Please design a target for a position switch. It rides on a sliding carriage and tells the press that the grippers are clear of the die.

The carriage plate's rear face is the datum. An M6 screw comes through it and stands out 12. The switch is inductive, 12 mm across, with a range of 4; its face is 61 behind the datum, in line with the screw when the carriage is parked. We want a gap of 1.

Only 10 mm of sideways movement separates "clear" from "not clear", so the signal must be gone by then. The carriage accelerates at up to 20 m/s² and can stop at 50 m/s². Expect oil mist. Quantity: 60 a year.

An inductive switch sees mild steel at its full range, so this is a piece of S235 round bar, sawn to 60, tapped at one end and zinced. The length follows from the datum and the gap of 1.

A round target needs no turning into position when its single screw is tightened. The M6 thread is 14 deep, so the 12 of screw never bottoms.

The diameter is a compromise. At 16 it covers the whole 12 face with 2 to spare all round when parked. With the carriage 10 off, 4 of the face is still overlapped. Whether the switch has dropped out by then must be proved on the bench; if it hasn't, the tip can be turned down.

The flag weighs about 91 g, so even the hardest stop pushes it sideways with only 4.6 N. This acts 31 out from the plate and tips the flag over its edge, 8 from the screw's axis, so the screw is pulled with 4.6 x 31 / 8 = 18 N. A tightened M6 clamps with thousands.

The model, in FreeCAD:

```python
"""Park flag. Stands before its switch only while both grippers are clear of the die."""

import FreeCAD as App
import Part
from FreeCAD import Vector

UP = Vector(0, 0, 1)

PITCH = {4: 0.7, 5: 0.8, 6: 1, 8: 1.25, 10: 1.5, 12: 1.75, 16: 2}
BEAM_BACK_Y = 540
PARK_FLAG_D = 16
MODULE = 2
PINION_TEETH = 80
PINION_R = MODULE * PINION_TEETH / 2
RACK_H = 24
MOUNT_FRONT = 59
SHIM_T = 1
PINION_Y = BEAM_BACK_Y + SHIM_T + MOUNT_FRONT
RACK_TIP_Y = PINION_Y - PINION_R + MODULE
RACK_SEAT = 36
CARRIAGE_Y = RACK_TIP_Y - RACK_H - RACK_SEAT


def tap_blind(shape, place, axis, size, depth):
    """A blind thread, with its tap drill three pitches deeper."""
    core, deep = round(size - PITCH[size], 1), depth + 3 * PITCH[size]
    shape = shape.cut(Part.makeCylinder(size / 2, depth, place, axis))
    drill = Part.makeCylinder(core / 2, deep, place, axis)
    tip = Part.makeCone(core / 2, 0, 0.3 * core, place + axis * deep, axis)
    return shape.cut(drill.fuse(tip))


flag = Part.makeCylinder(PARK_FLAG_D / 2, RACK_TIP_Y - CARRIAGE_Y)
flag = tap_blind(flag, Vector(0, 0, 0), UP, 6, 14)

result = flag.removeSplitter()
Part.show(result)
```
